One of the two side plates of a robot's shin, for either side of either leg; eight a year.
- Datum: knee axis and inner face. The ankle axis is 360 mm below.
- Both axes: bearing 12 x 28 x 8, flush inside. Its pin's magnet shows outside, under an encoder cap with M3 screws 18 above and below.
- Cross blocks 139, 183 and 335 down: M4 screws 17, and 4 mm dowels 8, either side of the centre line.
- Top block 58 down: M5 screws at 30 either side.
- Guide rail on the centre line: six M4 threads, 197.5 to 322.5 down.
- Front cover: M3 screws 37 forward, 92 and 200 down.
- Cable clip: M3, 25 forward, 276 down.
- An M6 cap screw must pass 28 behind the line, 258.5 down.
- Loads: 1.4 kN at each bearing, 68 N m bending in the plate's plane.

The bearings set the thickness. An 8 mm seat and a 2 mm shoulder make 10 mm, and the 24 mm hole through the shoulder lets the magnet reach the encoder.

Strength is then no worry. The plate is 96 mm wide, and across its 30 mm window 68 N m gives about 4.6 MPa. The window only saves weight. The ends narrow to radii of 40 mm at the knee and 32 at the ankle.

6061 plate is cut by laser. Both bearing seats are bored in one set-up, which keeps the axes parallel, and the small holes follow in a jig. Holes that lie in front of or behind the centre line are repeated on the other side, so one plate serves all four places.

Block screws are countersunk and rail screws sunk 4.2 mm. The 11 mm holes pass the M6 screw's 10 mm head. The dowel holes are reamed together with the blocks.

The model, in CadQuery:

```python
"""Shin plate."""

import math
import cadquery as cq

SHIN = 360
BOTH = (-1, 1)
CLEAR = {2: 2.4, 2.5: 2.9, 3: 3.4, 4: 4.5, 5: 5.5, 6: 6.6}
COUNTERBORE = {2: 4.4, 2.5: 5.5, 3: 6.5, 4: 8, 5: 10}
SUNK_HEAD = 2.24  # ISO 10642, in diameters
LEAD_IN = 0.5
ENCODER_PCD = 36
SHIN_T, SHIN_DEPTH, SHIN_TOP_R, ANKLE_R = 10, 48, 40, 32
JOINT_BEARING = (12, 28, 8)  # 6001
DOWEL = 4
BLOCK_SCREW_Y = 17
BLOCK_DOWEL_Y = 8
HEAD_BLOCK = (-64, -52)
HEAD_SCREW_Y = 30
COVER_SCREW_Y = -37
SHIN_COVER_SCREWS = (-92, -200)
CLIP_Y = -25
SHIN_CLIP = -276
BEARING_BLOCK, MOTOR_PLATE = (-3, 11), (44, 52)
RAIL_PITCH = 25
RAIL_SUNK = 4.2
ANKLE_DRIVE_Z, ANKLE_DRIVE_REACH, ANKLE_DRIVE_ROD = -187, 28, 105
ANKLE_DRIVE_END, ANKLE_DRIVE_RAIL = (-153, -143), 138
HEEL_Y = 55


def belt(wheels):
    """The outline of a belt that runs anticlockwise round circles (u, v, radius)."""
    runs = []
    for (u0, v0, r0), (u1, v1, r1) in zip(wheels, wheels[1:] + wheels[:1]):
        turn = math.atan2(v1 - v0, u1 - u0) + math.asin((r0 - r1) / math.hypot(u1 - u0, v1 - v0))
        out_u, out_v = math.sin(turn), -math.cos(turn)
        runs.append(((u0 + out_u * r0, v0 + out_v * r0), (u1 + out_u * r1, v1 + out_v * r1)))
    wire = cq.Workplane("XY").moveTo(*runs[0][0])
    for (_, end), (after, _) in zip(runs, runs[1:] + runs[:1]):
        wire = wire.lineTo(*end).tangentArcPoint(after, relative=False)
    return wire.close()


def middle(span):
    return (span[0] + span[1]) / 2


def block_spots(y):
    return [(s * y, ANKLE_DRIVE_Z + middle(span)) for span in (BEARING_BLOCK, MOTOR_PLATE, ANKLE_DRIVE_END) for s in BOTH]


def rail_spots():
    count = (ANKLE_DRIVE_RAIL - 10) // RAIL_PITCH + 1
    rail_middle = ANKLE_DRIVE_Z + middle((BEARING_BLOCK[0], ANKLE_DRIVE_END[1]))
    return [(0, rail_middle + (k - (count - 1) / 2) * RAIL_PITCH) for k in range(count)]


def carrier_height(y, z):
    """Where the carrier's pin stands when the rod's lower ball is at y, z."""
    return z + math.sqrt(ANKLE_DRIVE_ROD**2 - (y - ANKLE_DRIVE_REACH) ** 2)


HEAD_SPOTS = [(s * HEAD_SCREW_Y, middle(HEAD_BLOCK)) for s in BOTH]
ANKLE_PIN_Z = carrier_height(HEEL_Y, -SHIN)
JOINTS = [(0, 0), (0, -SHIN)]


def make_shin_plate():
    corner = SHIN_DEPTH - 10
    plate = belt(
        [(0, 0, SHIN_TOP_R), (-corner, -60, 10), (-corner, -250, 10), (0, -SHIN, ANKLE_R), (corner, -250, 10), (corner, -60, 10)]
    ).extrude(SHIN_T)

    # bearing seats and dowel holes, with lead-ins on the inside face
    seat_radii = (JOINT_BEARING[1] / 2, DOWEL / 2)
    plate = (
        plate.pushPoints(JOINTS)
        .circle(JOINT_BEARING[1] / 2)
        .cutBlind(JOINT_BEARING[2])
        .pushPoints(JOINTS)
        .circle(JOINT_BEARING[1] / 2 - 2)
        .cutBlind(SHIN_T)
        .pushPoints(block_spots(BLOCK_DOWEL_Y))
        .circle(DOWEL / 2)
        .cutBlind(SHIN_T)
        .faces("<Z")
        .edges("%CIRCLE")
        .filter(lambda e: round(e.radius(), 3) in seat_radii)
        .chamfer(LEAD_IN)
    )

    window = cq.Workplane("XY").center(0, -100).rect(30, 52).extrude(SHIN_T).edges("|Z").fillet(14)
    plate = plate.cut(window)

    # screw holes from the outside face
    return (
        plate.faces(">Z")
        .workplane(origin=(0, 0, 0))
        .pushPoints(block_spots(BLOCK_SCREW_Y))
        .cskHole(CLEAR[4], SUNK_HEAD * 4, 90)
        .pushPoints(rail_spots())
        .cboreHole(CLEAR[4], COUNTERBORE[4], RAIL_SUNK)
        .pushPoints(HEAD_SPOTS)
        .cskHole(CLEAR[5], SUNK_HEAD * 5, 90)
        .pushPoints([(s * COVER_SCREW_Y, z) for s in BOTH for z in SHIN_COVER_SCREWS])
        .hole(CLEAR[3])
        .pushPoints([(s * ANKLE_DRIVE_REACH, ANKLE_PIN_Z) for s in BOTH])
        .hole(11)  # way in for the rod's screw
        .pushPoints([(s * CLIP_Y, SHIN_CLIP) for s in BOTH])
        .hole(3)
        .pushPoints([(0, z + s * ENCODER_PCD / 2) for z in (0, -SHIN) for s in BOTH])
        .hole(3)
    )


result = make_shin_plate()
```
